The moving cage of a touch probe is built on this disc. It rests by three steel pins on fixed balls, and lifts off when the stylus touches work. The datum is its underside.

- Pins: 3 mm across, lying radially from 3.5 to 13.5 mm at 60°, 180° and 300°, axes in the datum plane; they rest on the balls at radius 11.5 mm and must be insulated from each other.
- Hub: 13 mm across, through the middle.
- Standoffs: M3 studs on radius 17.5 mm at 0°, 120° and 240°, clamped with 330 N between 7 mm washers.
- Fixed pillars, 5 mm across, pass through on radius 17.5 mm at 60°, 180° and 300°. They must stop the lifted cage from turning off its balls, which are 4.95 mm apart in each pair.
- Travel: 4 mm lift, 3.4° tilt, inside a 50.5 mm bore.
- Yearly number: 10.

Insulated pins and a light moving cage point to acrylic: 3 mm sheet, milled with the pin side up in one set-up, so that the three pins lie in one plane.

Each pin beds in a groove 3.1 mm wide and 1.5 mm deep, half its thickness, which puts its axis in the underside. The spare 0.1 mm is for epoxy; a press fit would crack the sheet. The grooves run from the hub's hole out into the pillar holes.

The pillar holes are 7.5 mm, so the cage has 1.25 mm of play all round for tilting. At radius 17.5 mm that allows about 4° of turn, or 0.8 mm at the balls. Half the spacing of a pair is 2.5 mm, so a pin always drops back between its own two balls.

At 46 mm across, the disc clears the bore by 2.25 mm. The hub's hole is 13.2 mm, and the standoffs' holes are 3.4 mm.

CAD program (CadQuery, mm):

```python
"""Carrier. z = 0 at its underside, where the pins are bedded in three grooves."""

import cadquery as cq

SHEET = 3
WAYS = 3
STEP = 360 // WAYS
SEAT_START = STEP // 2
POST_R = 17.5  # standoffs, and the fixed pillars midway between them
FIT = 0.2  # play of the acrylic pilots, on the diameter
M3_CLEAR = 3.4
PIN_D = 3
CARRIER_D = 46
CARRIER_TIE_D = 7.5  # clears the tie pillars
GROOVE_W, GROOVE_DEPTH = PIN_D + 0.1, PIN_D / 2  # room for epoxy
HUB_D = 13
GROOVE_START = HUB_D / 4  # inside the hub hole

result = (
    cq.Workplane("XY")
    .circle(CARRIER_D / 2)
    .circle((HUB_D + FIT) / 2)
    .polarArray(POST_R, 0, 360, WAYS)
    .circle(M3_CLEAR / 2)
    .polarArray(POST_R, SEAT_START, 360, WAYS)
    .circle(CARRIER_TIE_D / 2)
    .extrude(SHEET)
    .polarArray((GROOVE_START + POST_R) / 2, SEAT_START, 360, WAYS)
    .rect(POST_R - GROOVE_START, GROOVE_W)
    .cutBlind(GROOVE_DEPTH)
)
```
